- Carries a dancing toy of about 360 g on its right foot, and keeps both legs parallel while they slide apart.
- Datum: x from the robot's centre plane toward the right, z from the floor, y back from the shoulder plane.
- Crank: a 10.8 mm eccentric, 2.8 mm throw, centred at x 16.6, z 111.5, with a 12.8 × 1 mm flange at the back.
- Depth free for the legs: y −5.1 to 3.1.
- Left strut: its arm lies in front of y −1.1 at z 125.4. It has a groove 5.2 wide and 2.7 deep round x 12.3, and a 5 mm stud at x −12.3. The legs move 11.2 mm against each other.
- Foot: centred at x 29.5; ribs at z 24 and 37 hold a 9 × 8 mm bar, and a 2.3 mm screw enters from the inner side at z 45.8.
- A child may push the sole sideways with 40 N.
- 200,000 a year.

The foot stands 12.9 mm further out than the crank, so the strut is a cranked bar, 8 mm deep. It is ABS, injection moulded, with one slide for the pockets in its inner side. These are 2 mm wide, leave a 3 mm spine, 2.5 mm thick where the bar slopes, and avoid a thick solid bar that would sink as it cools.

The push decides the section. At the bend, 70 mm up, 40 N gives 2,800 N mm on about 94 mm³: 30 N/mm², against about 40 at yield.

The eye is bored 11.0 mm for a greased running fit, with a recess that sinks the eccentric's flange. Above it a cross arm, 3.9 mm thick, passes behind the left one with 0.2 mm between them. It has a stud near one end and a groove near the other. The groove lets the stud travel 11.8 mm, just over the 11.2 needed, so the legs slide freely but cannot tilt against each other.

The part in FreeCAD (millimetres):

```python
"""Right strut. Here x runs toward the robot's left, so the finished part lies at negative x."""

import math
import FreeCAD as App
import Part
from FreeCAD import Vector

LEFT = 1
RIGHT = -1
BACK = 1
DRAFT = 1  # degrees; the pockets, the pilot hole and the eye's bore have less, and the stud, the groove and the flange's recess none
GAP = 0.1  # from the middle of the depth to each cross arm, and under the eccentric's flange
SMALL_PILOT = 1.85
MODULE = 0.5
CENTRE_PLAY = 0.05
HUB_TEETH = 30
CRANK_TEETH = 38
CRANK_Z = 111.5
CRANK_SLOPE = 90 - 29 * 180 / (HUB_TEETH + CRANK_TEETH)  # degrees, of the line from the gear that drives both cranks up to each; at this angle they mesh exactly half a turn apart
CRANK_REACH = MODULE * (HUB_TEETH + CRANK_TEETH) / 2 + CENTRE_PLAY
CRANK_X = CRANK_REACH * math.cos(math.radians(CRANK_SLOPE))
LEG_THROW = 2.8
STRUT_Y = (3, -5)
RUNNING = 0.2
LEG_ECCENTRIC_D = 10.8
ECCENTRIC_FLANGE = (12.8, 1)
FOOT_X = 29.5
STRUT_W, STRUT_END, STRUT_MID = 9, 21, sum(STRUT_Y) / 2
STRUT_OUTER = ((FOOT_X + STRUT_W / 2, STRUT_END, 0), (FOOT_X + STRUT_W / 2, 58.5, 8), (20.8, 77.6, 8), (22.6, CRANK_Z, 0))
STRUT_INNER = ((10, CRANK_Z, 0), (10, 75.5, 8), (FOOT_X - STRUT_W / 2, 56, 8), (FOOT_X - STRUT_W / 2, STRUT_END, 0))
STRUT_EYE, STRUT_SPINE, STRUT_CORE = 7.8, 3, 2  # the eye's radius; the wall and the width of the pockets in the inner side
STRUT_POCKETS = ((22.8, 33), (34.2, 43.4), (48.2, 60), (61.2, 72), (73.2, 86), (87.2, 103.6))
SHIN_SCREW = (STRUT_MID, 45.8, STRUT_W / 2)
CROSS_Z, CROSS_H, CROSS_GUSSET = CRANK_Z + 13.9, 11.6, -5
GUIDE_X, GUIDE_D, GUIDE_DEPTH = 12.3, 5, 2.7
GUIDE_TRAVEL = 4 * LEG_THROW + 0.6


def tan(degrees):
    return math.tan(math.radians(degrees))


def oblong(x0, x1, z0, z1, radius=0):
    return ((x0, z0, radius), (x1, z0, radius), (x1, z1, radius), (x0, z1, radius))


def outline(points, y=0, grow=0):
    """A polygon with round corners (x, z, radius) at that y, grown outward."""
    corners = [Vector(p[0], p[1], 0) for p in points]
    hand = math.copysign(1, sum(a.cross(b).z for a, b in zip(corners, corners[1:] + corners[:1])))
    bends = []
    for k, corner in enumerate(corners):
        u = (corners[k - 1] - corner).normalize()
        v = (corners[(k + 1) % len(corners)] - corner).normalize()
        half, inward, convex = math.acos(u.dot(v)) / 2, (u + v).normalize(), math.copysign(1, v.cross(u).z * hand)
        radius = max(points[k][2] + convex * grow, 0.2) if len(points[k]) > 2 and points[k][2] else 0
        corner = corner - inward * (convex * grow / math.sin(half))
        bend = [corner]
        if radius:
            reach = radius / math.tan(half)
            bend = [corner + u * reach, corner + inward * (radius / math.sin(half) - radius), corner + v * reach]
        bends.append([Vector(p.x, y, p.y) for p in bend])
    edges = []
    for bend, following in zip(bends, bends[1:] + bends[:1]):
        if len(bend) == 3:
            edges.append(Part.Arc(*bend).toShape())
        edges.append(Part.makeLine(bend[-1], following[0]))
    return Part.Wire(edges)


def prism(points, y0, y1, draft=DRAFT, grow=0):
    """An outline from y0 to y1, narrowing by the draft (widening, if it is negative)."""
    return Part.makeLoft([outline(points, y0, grow), outline(points, y1, grow - abs(y1 - y0) * tan(draft))], True, True)


def spun(profile, origin=(0, 0, 0), way=(0, 1, 0)):
    """A profile (radius, height, corner radius) revolved about the line from origin along way; its seam lies askew to the parting."""
    solid = Part.Face(outline(profile)).revolve(Vector(0, 0, 0), Vector(0, 0, 1), 360)
    turn = App.Rotation(Vector(0, 0, 1), Vector(*way)) * App.Rotation(Vector(0, 0, 1), -53)
    solid.Placement = App.Placement(Vector(*origin), turn)
    return solid


def rod(x, z, y0, y1, d, draft=0):
    """Round, d across at y0, widening by the draft toward y1."""
    length = abs(y1 - y0)
    return spun(((0, 0), (d / 2, 0), (d / 2 + length * tan(draft), length), (0, length)), (x, y0, z), (0, y1 - y0, 0))


def hole(x, z, y0, y1, d, lead=0.3, draft=0):
    """A hole from y0 to y1, with a lead-in at y0."""
    length = abs(y1 - y0)
    return spun(((0, -0.01), (d / 2 + lead + 0.01, -0.01), (d / 2, lead), (d / 2 - length * tan(draft), length), (0, length)), (x, y0, z),
                (0, y1 - y0, 0))


def pilot(x, z, y, way, d, depth):
    return hole(x, z, y, y + way * depth, d, draft=0.7)


def strut_core(z0, z1, end=0):
    """A pocket in the strut's inner side, from its spine out to that x."""
    start = FOOT_X + STRUT_W / 2
    floor = (*((x - STRUT_SPINE, z, r) for x, z, r in STRUT_OUTER), (end - 1, CRANK_Z, 0), (end - 1, STRUT_END, 0))
    blade = prism(oblong(STRUT_MID - STRUT_CORE / 2, STRUT_MID + STRUT_CORE / 2, z0, z1), -start, -end, -0.6)
    blade.rotate(Vector(0, 0, 0), Vector(0, 0, 1), 90)
    return blade.common(prism(floor, *STRUT_Y, 0))


def strut_pilot():
    """The pilot hole of the shin's screw, which comes from the inner side."""
    y, z, inset = SHIN_SCREW
    bore = pilot(0, 0, 0, BACK, SMALL_PILOT, STRUT_W - 1.6)
    bore.rotate(Vector(0, 0, 0), Vector(0, 0, 1), -90)
    bore.translate(Vector(FOOT_X - inset, y, z))
    return bore


def slot(x, z, y, travel, d, depth):
    """A groove d wide along x, its ends' centres that travel apart, from y over the depth."""
    x0, x1, r = x - travel / 2, x + travel / 2, d / 2
    wire = Part.Wire([
        Part.makeLine(Vector(x0, y, z - r), Vector(x1, y, z - r)),
        Part.Arc(Vector(x1, y, z - r), Vector(x1 + r, y, z), Vector(x1, y, z + r)).toShape(),
        Part.makeLine(Vector(x1, y, z + r), Vector(x0, y, z + r)),
        Part.Arc(Vector(x0, y, z + r), Vector(x0 - r, y, z), Vector(x0, y, z - r)).toShape(),
    ])
    return Part.Face(wire).extrude(Vector(0, depth, 0))


def strut(side):
    """From the eccentric's eye down into the foot, with a cross arm over the eye: the left one in front, the right one behind."""
    face, outside, eye = STRUT_MID - side * GAP, STRUT_Y[side == LEFT], LEG_ECCENTRIC_D + RUNNING
    tip, low, top = -GUIDE_X - (GUIDE_TRAVEL + CROSS_H) / 2, CROSS_Z - CROSS_H / 2, CROSS_Z + CROSS_H / 2
    cross_arm = ((tip, top, 5.7), (tip, low, 5.7), (CROSS_GUSSET, low, 4), (CRANK_X - 5.5, CRANK_Z - 5, 0), (CRANK_X + 7, CRANK_Z + 1, 0),
                 (GUIDE_X + 5, top, 5))
    r, length = GUIDE_D / 2, GUIDE_DEPTH
    solids = []
    for y in STRUT_Y:
        solids += [prism(STRUT_OUTER + STRUT_INNER, face, y), rod(CRANK_X, CRANK_Z, face, y, 2 * STRUT_EYE, -DRAFT)]
    solids.append(prism(cross_arm, face, outside))
    solids.append(spun(((0, 0), (r, 0), (r, length - 0.3), (r - 0.3, length), (0, length)), (GUIDE_X, face, CROSS_Z), (0, side, 0)))
    part = solids[0].multiFuse(solids[1:]).removeSplitter()

    part = part.cut(slot(-GUIDE_X, CROSS_Z, face, GUIDE_TRAVEL, GUIDE_D + RUNNING, -side * GUIDE_DEPTH))
    part = part.cut(rod(GUIDE_X, CROSS_Z, face + side * 0.8, outside - side * 0.1, 2, DRAFT))
    part = part.cut([rod(CRANK_X, CRANK_Z, face, y + math.copysign(0.1, y - face), eye, 0.6) for y in STRUT_Y])
    part = part.cut(hole(CRANK_X, CRANK_Z, STRUT_Y[0], STRUT_Y[0] - ECCENTRIC_FLANGE[1] - GAP, ECCENTRIC_FLANGE[0] + 0.3, 0.2))
    part = part.cut([strut_pilot(), *(strut_core(*span) for span in STRUT_POCKETS)])
    return part.removeSplitter()


result = strut(RIGHT).mirror(Vector(0, 0, 0), Vector(1, 0, 0))
Part.show(result)
```
